- Right half of a brain emblem on the chest of a desktop robot. It is decoration only and carries no load.
- It should read as half brain, half circuit: blue, with circuit lines in the white of the chest, and without paint.
- Datum: the robot's centre line, heights from the desk. The white chest is curved: on the centre line its skin lies about 45 mm ahead of the neck axis at height 105, 47.5 at 125 and 40 at 148.
- The chest gets a flat-bottomed recess, 40.4 mm ahead of the axis, that will follow whatever outline and lines you draw.
- The left half ends 0.7 mm beyond the centre line.
- A panel line crosses the chest at height 154; stay below it.
- Indoors; 100 a year.

Colour comes from the piece itself: a blue PLA print set into the white chest. The circuit lines are slots 1.8 mm wide that end in 4.2 mm round pads, all cut right through. The chest can then stand up in them as white ribs and studs, and no paint is needed. Every slot runs out at an edge, and the lobe still stays in one piece.

The outline is about 20 × 43 mm with rounded corners, and starts 0.7 mm from the centre line, which leaves a 1.4 mm gap between the halves.

The front follows the chest's own curve, 1.4 mm proud of it. The back is flat, so thickness runs from about 1 mm at the top to 8.5 mm in the middle. That flat back lies on the printer's bed and later takes the glue. Layers of 0.12 mm keep the steps on the curved front small.

CAD program (build123d, mm):

```python
"""Emblem right."""

import math
from bisect import bisect
from functools import cache
from itertools import accumulate
from build123d import *

FAR = 100  # reaches out of any shell
TORSO_ROWS = [(45.5, 6, 4, 4, 2, 2), (47.5, 17, 11.5, 13, 2, 2.3), (55, 31, 22.5, 27, 2.1, 2.8), (65, 39.5, 30.5, 34.5, 2.2, 3.1), (77, 43, 34.5, 37, 2.3, 3),
              (89, 44.5, 38.5, 39, 2.4, 2.7), (99, 46.5, 42.5, 41.5, 2.4, 2.5), (109, 49, 46, 43.5, 2.4, 2.4), (120, 50, 47.5, 44.5, 2.4, 2.4), (130, 50, 47.3, 44.5, 2.4, 2.45),
              (140, 48.8, 44.6, 43.3, 2.25, 2.5), (150, 45.2, 38.7, 40.3, 2.1, 2.55), (157, 39.3, 31.8, 35.5, 2.05, 2.5), (163, 30, 25, 28, 2, 2.3)]
TORSO_TOP = TORSO_ROWS[-1][0]
EMBLEM_HIGH, EMBLEM_BACK = 1.4, 40.4  # above the chest; its flat back ahead of the centre
EMBLEM_LOBE = [(0.7, 147.7), (9.6, 147.7), (10.6, 141), (17.5, 138.5), (20.6, 130.5), (18.6, 124), (19, 114), (11.6, 110.3), (8.8, 104.8), (0.7, 104.8)]
EMBLEM_TRACKS = {1: [[(7, 132.5), (13, 132.5), (13, 143)], [(9.3, 124), (9.3, 119), (-2, 119)]],
                 -1: [[(6.5, 135.5), (-2, 135.5)], [(7.6, 126.8), (12.6, 126.8), (12.6, 123), (22, 123)], [(5.8, 116.2), (-2, 116.2)]]}  # each starts at its pad
EMBLEM_R, TRACK_W, TRACK_PAD_D = 6, 1.8, 4.2


def oval(x0, x1, y0, y1, front=2.0, back=None):
    """A closed curve in that box; its fullness is 2 for an ellipse and grows toward a square."""
    points = []
    for k in range(24):
        s, c = math.sin(k * math.pi / 12), math.cos(k * math.pi / 12)
        n = back if back and c > 0 else front
        r = (abs(s) ** n + abs(c) ** n) ** (-1 / n)
        points.append(Vector((x0 + x1) / 2 - (x1 - x0) / 2 * r * s, (y0 + y1) / 2 + (y1 - y0) / 2 * r * c))
    start = Vector(points[1].X - points[0].X, 0)
    return Wire([Edge.make_spline([*points, points[0]], [start, start], parameters=list(range(25)), scale=False)])


def flowing(rows, count=300):
    """Close rows on curves that pass through the given ones and never overshoot them."""
    steps = [math.hypot(b[0] - a[0], max(abs(v - u) for u, v in zip(a[1:5], b[1:5]))) for a, b in zip(rows, rows[1:])]
    rates = [[(v - u) / h for u, v in zip(a, b)] for a, b, h in zip(rows, rows[1:], steps)]
    slopes = [rates[0], *([2 * p * q / (p + q) if p * q > 0 else 0 for p, q in zip(a, b)] for a, b in zip(rates, rates[1:])), rates[-1]]
    run, out = [0, *accumulate(steps)], []
    for i in range(count + 1):
        k = min(bisect(run, i * run[-1] / count), len(steps)) - 1
        t, h = (i * run[-1] / count - run[k]) / steps[k], steps[k]
        out.append([(1 + 2 * t) * (1 - t) ** 2 * a + t * (1 - t) ** 2 * h * p + t * t * (3 - 2 * t) * b + t * t * (t - 1) * h * q for a, b, p, q in zip(rows[k], rows[k + 1], slopes[k], slopes[k + 1])])
    return out


def body(rows, wall=0.0, span=(-math.inf, math.inf), at=Plane.XY, sections=16):
    """A smooth solid through rows (z, x0, x1, y0, y1, fullness); with wall, the room inside it between the heights of span."""
    fine, kept = flowing(rows), []
    for k, row in enumerate(fine):
        a, b = fine[max(k - 8, 0)], fine[min(k + 8, len(fine) - 1)]
        row = [row[0], *(row[i] + (wall if i % 2 else -wall) * math.hypot(1, (b[i] - a[i]) / (b[0] - a[0])) for i in range(1, 5)), *row[5:]]
        if span[0] <= row[0] <= span[1] and min(row[2] - row[1], row[4] - row[3]) > 4:
            kept.append(row)
    picked = [kept[round(i * (len(kept) - 1) / (sections - 1))] for i in range(sections)]
    return Solid.make_loft([at.offset(row[0]) * oval(*row[1:]) for row in picked])


def rounded_line(points, radius, closed=False):
    """Straight lines through the points, each corner rounded as far as its sides allow."""
    points, edges = [Vector(p) for p in points], []
    corners = list(zip([points[-1], *points], points, [*points[1:], points[0]]))
    arcs = []
    for a, b, c in corners if closed else corners[1:-1]:
        u, v = (a - b).normalized(), (c - b).normalized()
        half = math.radians(u.get_angle(v)) / 2
        cut = min(radius / math.tan(half), 0.45 * (a - b).length, 0.45 * (c - b).length)
        arcs.append((b + u * cut, b + (u + v).normalized() * cut * (1 - math.sin(half)) / math.cos(half), b + v * cut))
    last = arcs[-1][2] if closed else points[0]
    for arc in arcs:
        edges += [Edge.make_line(last, arc[0]), Edge.make_three_point_arc(*arc)]
        last = arc[2]
    return Wire(edges if closed else [*edges, Edge.make_line(last, points[-1])])


def stroke(points, width, radius):
    """The outline of a line of that width through the points."""
    if len(points) == 2:
        a, b = map(Vector, points)
        with BuildSketch() as straight:
            with Locations((a + b) / 2):
                SlotCenterToCenter((b - a).length, width, rotation=math.degrees(math.atan2(b.Y - a.Y, b.X - a.X)))
        return straight.face()
    face = Face(rounded_line(points, radius).offset_2d(width / 2))
    return face if face.normal_at().Z > 0 else -face


@cache
def torso_body(wall=0.0):
    rows = [(z, -a, a, -chest, back, *full) for z, a, chest, back, *full in TORSO_ROWS]
    return body(rows, wall, (rows[0][0] + max(wall, 0), TORSO_TOP), sections=22)


def emblem_lobe(side, grow=0.0, play=0.0):
    """One lobe of the brain on the chest, with the tracks cut out of it; its recess is larger by grow at the outline and by play at the tracks."""
    outline = rounded_line([(side * x, z) for x, z in EMBLEM_LOBE], EMBLEM_R, closed=True)
    with BuildSketch() as lobe:
        face = Face(outline.offset_2d(grow) if grow else outline)
        add(face if face.normal_at().Z > 0 else -face)
        for track in EMBLEM_TRACKS[side]:
            add(stroke([(side * x, z) for x, z in track], TRACK_W - 2 * play, 1.1), mode=Mode.SUBTRACT)
            with Locations((side * track[0][0], track[0][1])):
                Circle(TRACK_PAD_D / 2 - play, mode=Mode.SUBTRACT)
    return lobe.sketch


side = -1

with BuildPart() as lobe:
    with BuildSketch(Plane.XZ.offset(EMBLEM_BACK)):
        add(emblem_lobe(side))
    extrude(amount=FAR)
    with Locations((0, -EMBLEM_HIGH, 0)):
        add(torso_body(), mode=Mode.INTERSECT)

result = lobe.part
```
